Close the open ends of a drone's landing skids. The skid is an aluminium tube, 15.88 mm outside and 13.48 mm inside, sawn square. A soft foam sleeve, 38 mm across, is stretched over it and ends flush with the tube. The plug should keep mud and spray out of the tube, cover its sawn edge, and stop the foam from creeping off the end. It goes in by hand, without glue, and must stay in when the skid drags through stubble, yet a dealer should be able to pull it out. The foam, not the plug, takes the landing. We use 1,200 a year.

A push-in seal that has to grip by itself wants a rubbery material, and 1,200 a year justify a small mould, so this is a TPE moulding.

The spigot is 14.1 mm across, 0.3 mm a side larger than the tube's bore, and that squeeze holds and seals it. It is 12 mm long; the last 2 mm taper to 12.5 mm, so it starts by hand. It is hollow, with a wall of 2.3 mm at the flange, so it can give as it enters. The hollow widens toward its open end and leaves the core freely.

The flange is 20 mm across and 2 mm thick. It covers the sawn edge and overlaps the foam by 2 mm all round, which stops the sleeve. Its outer corner is bevelled by 1 mm, so there is less for stubble to catch.

CAD program (CadQuery, mm):

```python
"""Skid plug."""

import cadquery as cq

SKID_D = 15.875
SKID_WALL = 1.2
CAP_FLANGE, CAP_FLANGE_D, CAP_SPIGOT = 2, 20, 12


def turned(profile):
    """A solid of revolution about z from points (radius, z)."""
    return cq.Workplane("XZ").polyline(profile).close().revolve(360, (0, 0), (0, 1))


r = SKID_D / 2 - SKID_WALL + 0.3

result = turned([
    (0, CAP_FLANGE),
    (CAP_FLANGE_D / 2 - 1, CAP_FLANGE),
    (CAP_FLANGE_D / 2, 1),
    (CAP_FLANGE_D / 2, 0),
    (r, 0),
    (r, 2 - CAP_SPIGOT),
    (r - 0.8, -CAP_SPIGOT),
    (r - 2, -CAP_SPIGOT),
    (r - 2.3, 0),
    (0, 0),
])
```
